- Job: one of two ears that hold a hinge pin of a stone saw's tilting table. There are two hinges.
- Datum: the pin's axis, which is level. The pin is 49.92 mm thick and goes in from the right.
- The ear stands on the front of a 200 x 200 mm steel tube with corners of radius 12. The tube's face is 120 mm behind the axis, its middle 15 mm below it.
- The two ears of a hinge stand 68 mm apart, face to face; the table's lug swings between them.
- A round sheet cover, 220 mm across and centred on the axis, closes against the outer face.
- A keeper plate on the right-hand ear's outer face stops the pin from turning and sliding. Its two M10 screws sit 32 mm above the axis, 35 mm to each side.
- Load: 42 kN per hinge as the table starts to lift, pressing the ears toward the tube.
- Wet slurry. 240 a year.

The load pushes the ear into its tube, so a plain plate on edge does the job. I cut it by laser from 25 mm S235 and weld it on. Each ear takes 21 kN: 21,000 / (50 x 25) = 17 MPa under the pin, and 5 MPa on average in the 160 mm high foot. The pin pushes 15 mm above the foot's middle, which adds 21,000 x 15 / (25 x 160² / 6) = 3 MPa at the upper edge. That makes 8 MPa, still little for S235.

The foot is centred on the tube and stays on its flat, clear of the rounded corners. The head is a 220 mm disc, so that the cover's whole rim has a face to meet; it still clears the tube by 10 mm.

The 50 mm bore leaves the pin only 0.08 mm of play. Welding would spoil that, so both ears of a hinge are bored in line afterwards, then painted with bores and threads masked: a coat of 0.06 mm on the bore's wall would take 0.12 mm off its width, more than the play. The bore's right-hand mouth has a 0.8 mm chamfer to lead the pin in.

The keeper's two M10 threads go right through. Every ear has them, though only one of each pair uses them, so a single part serves all four places.

The model, in build123d:

```python
"""Hinge ear, laid flat: z is the pin's axis and points right on the machine, x points back to the tube, y points up."""

import math
from dataclasses import dataclass, replace
from build123d import *

UP = (0, 0, 1)
CUT = Mode.SUBTRACT
EDGE = 0.8  # lead-in chamfer of turned pieces and bores
PITCH = {3: 0.5, 4: 0.7, 5: 0.8, 6: 1, 8: 1.25, 10: 1.5, 12: 1.75, 16: 2, 20: 2.5}
FRAME_TUBE = (200, 200, 5)
HALF = FRAME_TUBE[0] / 2
BASE_Y = (-870, 970)
BASE_Z = 200
HINGE_Y, HINGE_Z, KNUCKLE_D = -1090, 215, 220
HINGE_EAR_T = 25
HINGE_BORE = 50
KEEPER = (100, 30, 8)
KEEPER_Y = 17


@dataclass(frozen=True)
class Bolts:
    """A pattern of screws. The points lie where the thread begins; the heads sit grip further along way."""

    d: int
    length: int
    grip: float
    way: tuple
    points: list
    kind: str = "Screw"
    fine: float = 0  # the pitch, if not coarse

    def at(self, *places):
        way = (places[0] * Pos(self.way)).position - places[0].position
        return replace(self, way=tuple(round(v, 6) for v in way), points=[(place * Pos(p)).position for place in places for p in self.points])

    def seats(self, lift=0):
        return [Plane(Vector(p) + Vector(self.way) * lift, z_dir=self.way).location for p in self.points]


def grid(xs, ys, zs):
    """All points of these coordinates; each is a number or a row of numbers."""
    xs, ys, zs = (v if isinstance(v, (tuple, list)) else (v,) for v in (xs, ys, zs))
    return [(x, y, z) for x in xs for y in ys for z in zs]


def pair(span, middle=0):
    return middle - span / 2, middle + span / 2


KEEPER_BOLTS = Bolts(10, 25, KEEPER[2], UP, grid(pair(70), KEEPER_Y + KEEPER[1] / 2, 0))


def plan(z=0):
    """Sketch plane with x and y; it extrudes upward."""
    return Plane.XY.offset(z)


def block(xs, ys, zs, mode=Mode.ADD):
    with Locations((min(xs), min(ys), min(zs))):
        Box(*(abs(b - a) for a, b in (xs, ys, zs)), align=Align.MIN, mode=mode)


def boss(plane, d, depth, at=((0, 0),), mode=Mode.ADD):
    with BuildSketch(plane) as s:
        with Locations(*[tuple(p)[:2] for p in at]):
            Circle(d / 2)
    extrude(s.sketch, depth, dir=plane.z_dir, mode=mode)


def outline(plane, corners):
    """A polygon; a corner with a third number is rounded by that radius."""
    with BuildSketch(plane) as s:
        Polygon(*[c[:2] for c in corners], align=None)
        for u, v, r in (c for c in corners if len(c) > 2):
            fillet(s.vertices().sort_by_distance((u, v, 0))[0], r)
    return s.sketch


def contour(rows, edge, inside=False):
    """(radius, z) along rows of a turned piece, with a chamfer on each outer corner."""
    points, s = [], -1 if inside else 1
    for k, (d, z0, z1) in enumerate(rows):
        r, c = d / 2, min(edge, (z1 - z0) / 2)
        low, high = (c and (not 0 <= n < len(rows) or s * (d - rows[n][0]) > 2 * c) for n in (k - 1, k + 1))
        points += [(r - s * c, z0), (r, z0 + c)] if low else [(r, z0)]
        points += [(r, z1 - c), (r - s * c, z1)] if high else [(r, z1)]
    return points


def spun(points, plane=Plane.XY, mode=Mode.ADD):
    """Revolves (radius, z) corners about the plane's normal."""
    revolve(outline(Plane(plane.origin, plane.x_dir, -plane.y_dir), points), Axis(plane.origin, plane.z_dir), mode=mode)


def bore(rows, plane=Plane.XY, edge=EDGE, floor=None):
    """A stepped bore with chamfered mouths; floor (0 or -1) names an end that stays sharp."""
    points = contour(rows, edge, inside=True)
    if edge and floor is not None:
        points = [(rows[0][0] / 2, rows[0][1])] + points[2:] if floor == 0 else points[:-2] + [(rows[-1][0] / 2, rows[-1][2])]
    spun([(0, rows[0][1]), *points, (0, rows[-1][2])], plane, CUT)


def drill(seats, d, depth):
    with Locations(*seats):
        Cylinder(d / 2, abs(depth), align=(Align.CENTER, Align.CENTER, Align.MIN if depth > 0 else Align.MAX), mode=CUT)


def tap(bolts, through=0):
    """Tapped holes through a wall, or blind with room under the screw and the tap."""
    d, pitch = bolts.d, bolts.fine or PITCH[bolts.d]
    depth = through or math.ceil(bolts.length - bolts.grip + 2 * pitch)
    drill(bolts.seats(), d, -depth)
    if not through:
        drill(bolts.seats(), round(d - pitch + 0.01, 1), -depth - 2 * pitch)


reach = BASE_Y[0] - HALF - HINGE_Y
with BuildPart() as p:
    boss(plan(), KNUCKLE_D, HINGE_EAR_T)
    block((0, reach), pair(160, BASE_Z - HINGE_Z), (0, HINGE_EAR_T))
    bore([(HINGE_BORE, 0, HINGE_EAR_T)], floor=0)
    tap(KEEPER_BOLTS.at(Pos(0, 0, HINGE_EAR_T)), HINGE_EAR_T)

result = p.part
```
